- The part is the hard end stop under a lifting arm that carries a patient. Two share the work; 40 are needed a year.
- Datum: an M8 thread, 17 mm deep, square to a flat face on an iron lug. The lug's edges are 22 and 24 mm from the thread's axis.
- A rubber buffer, 40 mm across and 20 mm high, stands on the same face, 46 mm from the thread.
- A flat iron shelf on the arm comes down parallel to the face. It must squeeze the buffer by 3 mm, then land on the stop.
- Worst landing: 103 kN over both stops.
- Fitters trim the height so that both stops bear together.

The buffer is 20 mm high and may give 3 mm, so the stop is 17 mm high. A diameter of 40 mm stays inside the lug's nearest edge, at 22 mm, and leaves 6 mm to the buffer.

Each stop takes 52 kN. The smallest area is the top face, 38 mm across inside its chamfer, less a 15 mm counterbore: 957 mm², so 54 MPa. C45 bears that without hardening and can still be faced by the fitter.

One M8 screw holds it, since the landing only presses it down. The counterbore is 11 mm deep and puts the 8 mm head 3 mm below the face, which leaves room for trimming. The piece is turned from bar, drilled, counterbored and blackened. A 1 mm chamfer keeps the landing off a sharp edge.

The part in build123d (millimetres):

```python
"""Lift stop."""

import math
from collections import namedtuple
from functools import cache
from build123d import *

FIT = 0.02
LEAD = 1
Thread = namedtuple("Thread", "pitch clear head counterbore key")
METRIC = {3: Thread(0.5, 3.4, 5.5, 6.5, 2.5), 4: Thread(0.7, 4.5, 7, 8, 3), 5: Thread(0.8, 5.5, 8.5, 10, 4), 6: Thread(1, 6.6, 10, 11, 5),
          8: Thread(1.25, 9, 13, 15, 6), 10: Thread(1.5, 11, 16, 18, 8), 12: Thread(1.75, 13.5, 18, 20, 10), 16: Thread(2, 17.5, 24, 26, 14),
          20: Thread(2.5, 22, 30, 33, 17)}
SUNK_HEAD, DRILL_POINT, RUN_OUT = 2.24, 140, 2      # ISO 10642 head in diameters; drilled pitches under a thread
Holes = namedtuple("Holes", "plane points kind size depth sink sink_d fine", defaults=(0, 0, 0))


def up(z):
    return Plane.XY.offset(z)


LIFT_BUFFER_D = 40
LIFT_STOP = 17
LIFT_STOP_OUT = [(LIFT_BUFFER_D / 2, 0), (LIFT_BUFFER_D / 2, LIFT_STOP - LEAD), (LIFT_BUFFER_D / 2 - LEAD, LIFT_STOP)]
LIFT_STOP_HOLE = Holes(up(LIFT_STOP), [(0, 0)], "clear", 8, LIFT_STOP, 11)


def lathe_section(points, axis=Axis.Z):
    """A closed (radius, height) outline, ready to revolve about Z or X; a third number rounds that corner."""
    corners = [Vector(p[:2] if axis == Axis.Z else p[1::-1]) for p in points]
    with BuildSketch(Plane.XZ) as section:
        with BuildLine():
            Polyline(*corners, close=True)
        make_face()
        for corner, (_, _, *radius) in zip(corners, points):
            if radius:
                fillet(section.vertices().sort_by_distance(corner)[0], *radius)
    return section.sketch


def turned(outside, inside=None):
    """The section between two profiles that both run upward."""
    return lathe_section(outside + (inside or [(0, outside[0][1]), (0, outside[-1][1])])[::-1])


def thread_pitch(holes):
    return holes.fine or METRIC[holes.size].pitch


def drill_size(holes):
    if holes.kind in ("tap", "nut"):
        return round(round((holes.size - thread_pitch(holes)) * 20) / 20, 2)
    return METRIC[holes.size].clear if holes.kind in ("clear", "sunk") else holes.size


def drill_depth(holes):
    """How deep the full diameter of a blind hole goes."""
    return holes.depth + (RUN_OUT * thread_pitch(holes) if holes.kind == "tap" else 0.5)


def hole_outline(holes):
    r, point = drill_size(holes) / 2, math.tan(math.radians(90 - DRILL_POINT / 2))
    if holes.kind == "tap":
        wall = [(holes.size / 2, 0), (holes.size / 2, holes.depth), (r, holes.depth), (r, drill_depth(holes)), (0, drill_depth(holes) + r * point)]
    elif holes.kind == "ream":
        wall = [(r, 0), (r, holes.depth), (r - 0.1, holes.depth), (r - 0.1, drill_depth(holes)), (0, drill_depth(holes) + (r - 0.1) * point)]
    else:
        r = holes.size / 2 if holes.kind == "nut" else r
        wall = [(r, 0)]
        if holes.kind == "sunk":
            wall = [(SUNK_HEAD * holes.size / 2, 0), (r, SUNK_HEAD * holes.size / 2 - r)]
        elif holes.sink:
            wide = (holes.sink_d or METRIC[holes.size].counterbore) / 2
            wall = [(wide, 0), (wide, holes.sink), (r, holes.sink)]
        wall += [(r, holes.depth + 0.02), (0, holes.depth + 0.02)]
    return [(0, 0.02), (wall[0][0], 0.02)] + [(x, -z) for x, z in wall]


def slot_outlines(holes):
    with BuildSketch(holes.plane) as slots:
        with Locations([Pos(x, y) * Rot(0, 0, math.degrees(math.atan2(y, x))) for x, y in holes.points]):
            SlotOverall(holes.size + 2, holes.size + 2 * FIT)
    return slots.sketch


def drill(*patterns):
    """Cuts hole patterns into the piece that is being built."""
    for holes in patterns:
        if holes.kind == "slot":
            extrude(slot_outlines(holes), -holes.depth, mode=Mode.SUBTRACT)
            continue
        tool = Solid.revolve(lathe_section(hole_outline(holes)).face(), 360, Axis.Z)
        add([tool.moved(holes.plane.location * Pos(*p)) for p in holes.points], mode=Mode.SUBTRACT)


def turned_piece(outside, inside=None, *holes):
    with BuildPart() as piece:
        revolve(turned(outside, inside))
        drill(*holes)
    return piece.part


@cache
def make_lift_stop():
    return turned_piece(LIFT_STOP_OUT, None, LIFT_STOP_HOLE)


result = make_lift_stop()
```
